A small spraying helicopter has a spray arm on each side, steadied by a slanting rod. This part fixes the rod's lower end to a landing leg.

- The leg is a straight round aluminium tube, 22 mm outside. Its lower end is still open when this part goes on.
- The rod ends in a ball joint with a 4 mm hole and a 12 mm long collar. The ball's centre lies 22 mm out along a plane through the leg's axis, and 14 mm to one side of it. The hole runs square to the plane.
- An M4 × 30 screw passes through the ball, with its head on the far side.
- Push or pull along the rod: 120 N.
- The angle round the leg is set at assembly, and must then hold.
- Wet with crop spray.
- 40 a year.

The angle must be adjustable and the leg should not be drilled, so this is a split clamp. The leg's end is open at assembly, so one piece can slide on and no second half is needed.

It is milled from 12 mm 6061-T6 plate and painted. The bore is 22 mm with a 4 mm wall round it. Two ears reach 28 mm from the leg's axis, parted by a 3.2 mm slot. Their outer faces are 8 mm from the middle plane, which puts the centre of the 12 mm collar at 14 mm.

One screw does both jobs: it holds the ball and closes the clamp. The near ear has a 4.5 mm clearance hole, the far one 6.4 mm of M4 thread. Tightened to 2 kN, at a friction of 0.15, it grips with 2 × 0.15 × 2,000 = 600 N at the leg's surface; the rod, 26 mm off the axis, asks for 120 × 26 / 11 = 284 N.

CAD program (CadQuery, mm):

```python
"""Stay clamp."""

import cadquery as cq

BOW_D = 22
STAY_EAR = 22

ear = (
    cq.Workplane("XY")
    .box(STAY_EAR + 6, 16, 12, centered=(False, True, True))
    .edges("|Z and >X")
    .fillet(2)
)
slit = cq.Workplane("XY").box(40, 3.2, 12, centered=(False, True, True))

p = (
    cq.Workplane("XY")
    .circle(BOW_D / 2 + 4)
    .extrude(6, both=True)
    .union(ear)
    .edges("|Z")
    .edges(cq.selectors.BoxSelector((10, -9, -7), (14, 9, 7)))
    .fillet(3.5)
)
p = p.cut(cq.Workplane("XY").circle(BOW_D / 2).extrude(6, both=True)).cut(slit)

across = cq.Workplane("XZ", origin=(STAY_EAR, 0, 0))
p = p.cut(across.circle(4.5 / 2).extrude(-8))
p = p.cut(across.circle(4 / 2).extrude(8))

result = p
```
